A forked arm carries one nozzle of a bottling machine. It is built from two mirrored halves; design the left one.

- Datum: pivot axis at x = 0, nozzle axis at x = 102, y across the arm and upward, z outward from the mid-plane.
- At both axes the inner face lies at z = 13 and turns on 11 mm journals.
- Between them the halves meet at z = 0, joined by M4 screws at x = 41.5 and 51.5. The second also carries a spring.
- Lower stop: an edge that meets the arm's underside at x = 16, y = -10.
- Upper stop: a 4 mm pin at x = -14, y = 1.5, reached at full lift.
- The nozzle may be pushed down with 150 N; with the spring, the arm sees 13.5 N m at the lower stop.
- 1200 a year, washed daily.

Milling a fork from solid would waste most of the metal. Two laser-cut strips with two joggles each make the same fork, so this half is 3 mm 304, 20 mm wide.

The joggles bend at 45° and begin at x = 20 and 60. They bring the strip from z = 13 to the mid-plane and out again, and leave a flat for both screws. Their 4.2 mm holes fit M4 closely, so the screws line the halves up. The eyes are 11.3 mm, to run on 11 mm journals.

The underside itself meets the lower stop. There, two strips have a section modulus of 400 mm³, so 13.5 N m gives 34 MPa.

The first joggle is weaker, and sets the thickness. At x = 20 the arm still carries 12.8 N m, or 6.4 N m per strip, and at 45° a strip takes 4.5 N m of that as twist, since its eye can tilt a little on the journal. In 2 mm sheet, with a torsion modulus of 25 mm³, that would be 180 MPa in shear; 304 yields at about 120 MPa, so the fork could stay twisted. In 3 mm sheet the modulus is 54 mm³ and the shear 83 MPa.

The designers of the neighbouring parts are asked to suit the 3 mm. Against 2 mm sheet, the pivot's journals grow by 1 mm each, the pivot bolt becomes M8 x 50 and the screw at x = 41.5 M4 x 10. The screw at x = 51.5 grows by 2 mm, and holds its spring 1 mm further out, clear of the strip.

For the upper stop a horn reaches 17 mm behind the pivot. Its lower edge, at y = 3.5, comes down on top of the pin.

CAD program (CadQuery, mm):

```python
"""Left cheek."""

import math
import cadquery as cq

ARM_L = 102
CHEEK_W, CHEEK_T, CHEEK_R, FORK_HALF = 20, 3, 2, 13  # the twist in the first joggle sets the thickness
JOG_IN, JOG_OUT = 20, 60  # where the two joggles of 45 degrees begin
CHEEK_EYE, ARM_SCREW, SPRING_POST = 11.3, 41.5, 51.5
HORN_L = 17
HORN_EDGE = 3.5


def cheek_outline(length, screws):
    """A cheek seen from the side, with its eyes this far apart. The horn at the back comes down on the lift pin."""
    height = 2 * FORK_HALF
    horn = (
        cq.Workplane("XY")
        .moveTo(-HORN_L / 2, (HORN_EDGE + CHEEK_W / 2) / 2)
        .rect(HORN_L, CHEEK_W / 2 - HORN_EDGE)
        .extrude(height, both=True)
    )
    holes = (
        cq.Workplane("XY")
        .pushPoints([(0, 0), (length, 0)])
        .circle(CHEEK_EYE / 2)
        .pushPoints([(x, 0) for x in screws])
        .circle(2.1)  # close on M4, so that the screws line the two cheeks up
        .extrude(height, both=True)
    )
    return (
        cq.Workplane("XY")
        .center(length / 2, 0)
        .slot2D(length + CHEEK_W, CHEEK_W)
        .extrude(height, both=True)
        .union(horn)
        .edges("|Z")
        .filter(lambda e: e.Center().x < -CHEEK_W / 4)
        .fillet(CHEEK_R)
        .cut(holes)
    )


MITRE = CHEEK_T / 2 * math.tan(math.radians(45 / 2))  # shift of a bend's corners from the middle line
CHEEK_SECTION = [
    (-CHEEK_W, FORK_HALF),
    (JOG_IN - MITRE, FORK_HALF),
    (JOG_IN + FORK_HALF - MITRE, 0),
    (JOG_OUT + MITRE, 0),
    (JOG_OUT + FORK_HALF + MITRE, FORK_HALF),
    (ARM_L + CHEEK_W, FORK_HALF),
    (ARM_L + CHEEK_W, FORK_HALF + CHEEK_T),
    (JOG_OUT + FORK_HALF - MITRE, FORK_HALF + CHEEK_T),
    (JOG_OUT - MITRE, CHEEK_T),
    (JOG_IN + FORK_HALF + MITRE, CHEEK_T),
    (JOG_IN + MITRE, FORK_HALF + CHEEK_T),
    (-CHEEK_W, FORK_HALF + CHEEK_T),
]

cheek = cq.Workplane("XZ").polyline(CHEEK_SECTION).close().extrude(CHEEK_W, both=True)

# the insides of the bends, then their outsides
cheek = cheek.edges("|Y").edges("not(<X or >X)").edges("not(<Z or >Z)").fillet(CHEEK_R)
cheek = cheek.edges("|Y").edges("not(<X or >X)").edges("<Z or >Z").fillet(CHEEK_R + CHEEK_T)

cheek = cheek.intersect(cheek_outline(ARM_L, (ARM_SCREW, SPRING_POST)))

result = cheek
```
